The control box of a hand-held pipe welder is a steel tube, open at top and bottom. One part, used at both ends, closes it. Datum: centre of the box's end; x points to the heater, y to the cover.

- Box: 69 (x) × 44 mm (y) outside, 1 mm wall, inside corners R0.5. The cover side has a 53 mm opening between two 8 mm strips.
- Cover: 1 mm thick, flush in that opening. It needs a seat, and M3 threads at x = ±15, 6 mm from the box's end.
- Vents: 8 mm holes in the x walls, 10 mm from the end, stay open.
- Top: a terminal block 18 mm wide stands on the wall opposite the cover, its edge 12.5 mm from the end. It must not spin on its single stud.
- Bottom: carries a steel leg, 23 × 41 mm, centred at x = 21.5. With the leg held, 60 N along y acts at x = 174, 50 mm above this end.
- 100,000 a year.

The cap has to close the box, seat the cover and carry the leg, so I make it a channel: a flat web with a 12 mm flange along each long side. It is 1 mm DC01 from a progressive die, which suits 100,000 a year and spot welds to the box.

The channel is 41.7 mm wide in a 42 mm space; the welds draw the play shut. At 66 mm long it stops where the box's corner radii begin, so the flanges lie flat. The short ends have no flanges, as 12 mm ones would cover most of each vent.

One millimetre of sheet holds only two turns of M3 thread. The cover flange therefore has two 4.5 mm holes for weld nuts, and its 12 mm depth takes a nut 7.5 mm across flats. The other flange ends 0.5 mm from the terminal block and stops it turning.

The side push tips the leg with 60 × 0.05 = 3 N m, or 75 N in each side wall, 40 mm apart. Those walls stand almost in line with the flanges, which stiffen the web there. The push also twists the leg with 60 × 0.1525 = 9.2 N m, in the web's own plane.

CAD program (OpenSCAD, mm):

```openscad
// End cap. A channel, its outer face on z = 0; the flange at -y takes the cover's weld nuts.
// So y points away from the cover here, opposite to the brief's y.

$fn = 96;
eps = 0.01;

SIDES = [-1, 1];
// thickness and inside radius
T = 1;
BEND_R = 0.5;
BOX_L = 69;
BOX_W = 44;
BOX_H = 100;
// the caps lie against the return flanges; the spot welds draw the play shut
CAP_PLAY = 0.3;
CAP_FLANGE = 12;
CAP_L = BOX_L - 2 * (T + BEND_R);
CAP_W = BOX_W - 2 * T - CAP_PLAY;
COVER_SCREW_X = 15;
COVER_SCREW_Z = 44;
WELD_NUT_HOLE = 4.5;  // DIN 929, M3

module rounded_rectangle(length, width, r) {
    offset(r = r)
        square([length - 2 * r, width - 2 * r], center = true);
}

// Section of sheet folded round a rectangle of this outside size.
module folded_ring(length, width, t = T, r = BEND_R) {
    difference() {
        rounded_rectangle(length, width, r + t);
        rounded_rectangle(length - 2 * t, width - 2 * t, r);
    }
}

module cap() {
    difference() {
        rotate([90, 0, 90])
            linear_extrude(height = CAP_L, center = true)
                intersection() {
                    translate([0, CAP_FLANGE])
                        folded_ring(CAP_W, 2 * CAP_FLANGE);
                    translate([-CAP_W / 2 - eps, -eps])
                        square([CAP_W + 2 * eps, CAP_FLANGE + eps]);
                }

        for (s = SIDES)
            translate([s * COVER_SCREW_X, 0, BOX_H / 2 - COVER_SCREW_Z])
                rotate([90, 0, 0])
                    cylinder(d = WELD_NUT_HOLE, h = BOX_W);
    }
}

cap();
```
